A jack's ram presses down on its wheel axle through this piece. All positions are from the axle's centre.

1. The axle is 24.9 mm in diameter and passes through the piece. It must neither turn nor slide in it.
2. The ram is 35.92 mm in diameter and stands square to the axle, with its flat end 22 mm above the centre. That end has an M8 thread 19 mm deep. The ram must stay attached when the jack is picked up.
3. Thrust is 62 kN, and 71 kN at overload.
4. The piece sits between two plates 64 mm apart that swing about the axle.
5. The cylinder unit comes down to 33.8 mm above the centre. The floor is 38 mm below it.
6. The ram is attached before the axle goes in.
7. Dust and rain. Quantity: 1,500 a year.

A round bar laid along the axle is the simplest shape that clears both the floor and the cylinder unit. I take C45, 58 mm across and 63 mm long, which leaves 0.5 mm to each plate. It is turned, bored 25 mm from end to end for the axle, and painted.

A 36 mm pocket, 7 mm deep at the middle, locates the ram. Its screw goes up from below, through a 15 mm hole that crosses the axle's bore, and its head seats 18 mm above the centre. A low button head stays clear of the axle that follows.

That hole takes some of the bearing face. 71 kN over 25 × 63 mm less 177 mm² is 51 MPa, which is easy for C45. An M10 thread at 45 degrees from below takes a set screw that locks the axle.

The model, in FreeCAD:

```python
"""Ram pad, from the axle's centre: the axle lies along z, and y points up to the ram."""

import FreeCAD as App
import Part
from FreeCAD import Vector

EYE_D = 25
PAD_D = 58
PAD_L = 63
SET_SCREW_ANGLE = 45
PAD_SEAT_D, PAD_SEAT, PAD_HEAD_D, PAD_SCREW_Z = 36, 22, 15, 18  # seats of the ram and of its screw's head
PAD_SCREW_D = 9
SET_TAP_D, SET_TAP_DEPTH = 10, 21

UP = Vector(0, 1, 0)
DOWN = Vector(0, -1, 0)

# body, with the eye through it
pad = Part.makeCylinder(PAD_D / 2, PAD_L, Vector(0, 0, -PAD_L / 2))
pad = pad.makeChamfer(1, [e for e in pad.Edges if isinstance(e.Curve, Part.Circle)])
pad = pad.cut(Part.makeCylinder(EYE_D / 2, 2 * PAD_L, Vector(0, 0, -PAD_L)))

# seats of the ram and of its screw's head, and the screw's hole, along y
ram_seat = Part.makeCylinder(PAD_SEAT_D / 2, PAD_D, Vector(0, PAD_SEAT, 0), UP)
head_seat = Part.makeCylinder(PAD_HEAD_D / 2, 2 * PAD_D, Vector(0, PAD_SCREW_Z, 0), DOWN)
screw_hole = Part.makeCylinder(PAD_SCREW_D / 2, 2 * PAD_D, Vector(0, -PAD_D, 0), UP)

# tapped hole of the set screw, open to the eye
set_screw_hole = Part.makeCylinder(SET_TAP_D / 2, PAD_D, Vector(0, SET_TAP_DEPTH - PAD_D / 2, 0), DOWN)
set_screw_hole.rotate(Vector(0, 0, 0), Vector(0, 0, 1), -SET_SCREW_ANGLE)

result = pad.cut(ram_seat).cut(head_seat).cut(screw_hole).cut(set_screw_hole)
Part.show(result)
```
